Between a 1,440 rpm motor and a vacuum pump sits a jaw coupling. This is its elastic element.

- Two steel hubs, 52 diameter, face each other 16 mm apart. Each has three jaws 14 high, from radius 13 to 26. Interleaved, they leave six gaps 8.5 wide, at 60°.
- Torque: 5 N m running, one direction, with higher peaks at starting.
- No backlash, and no thrust passed from shaft to shaft, since the pump's rotor has only 0.08 mm of end play.
- The motor is pushed on blind, so the jaws must find their way in.
- Oil traces, up to 65 °C.
- 3,000 a year.

Oil traces decide for NBR, compression moulded as a flat star that leaves a simple two-part tool.

The six legs are 8.7 wide in gaps of 8.5, so they sit slightly squeezed and there is no backlash. The core is 25 in diameter, 0.5 inside the jaws all round, and the star is 51 across, so it stays within the hubs.

Thickness settles the thrust. At 13 mm in a space of 16, the star floats by 3 mm and cannot press on the rotor.

Three legs carry the torque at a mean radius of 19.5: 5 / 0.0195 / 3 = 85 N each. Even with the star pushed to one side, about 10 × 12.5 mm of each leg bears on a jaw, so the pressure is 0.7 MPa, low enough to leave room for starting peaks.

Chamfers of 1.2 round both faces lead the jaws in. The middle has a 10 mm hole.

The part in OpenSCAD (millimetres):

```openscad
// Cushion. Thinner than the gap between the hubs, so that the coupling passes no thrust; its chamfers lead the jaws in.

$fn = 96;

HUB_D = 52;
JAW_BORE = 26;
CUSHION_LEG = 8.5;
CUSHION_T = 13;
CHAMFER = 1.2;
BORE_D = 10;
eps = 0.01;

module chamfered_disc(d, t, c) {
    rotate_extrude()
        polygon([[0, 0], [d / 2 - c, 0], [d / 2, c],
                 [d / 2, t - c], [d / 2 - c, t], [0, t]]);
}

module chamfered_bar(length, width, t, c) {
    w = width / 2;
    rotate([90, 0, 90])
        linear_extrude(length, center = true)
            polygon([[-w + c, 0], [w - c, 0], [w, c], [w, t - c],
                     [w - c, t], [-w + c, t], [-w, t - c], [-w, c]]);
}

module cushion_star(leg, core_d, d, t, c) {
    intersection() {
        union() {
            for (angle = [0, 60, 120])
                rotate([0, 0, angle])
                    chamfered_bar(2 * d, leg, t, c);
            chamfered_disc(core_d, t, c);
        }
        chamfered_disc(d, t, c);
    }
}

difference() {
    cushion_star(CUSHION_LEG + 0.2, JAW_BORE - 1, HUB_D - 1, CUSHION_T, CHAMFER);
    translate([0, 0, -eps])
        cylinder(d = BORE_D, h = CUSHION_T + 2 * eps);
}
```
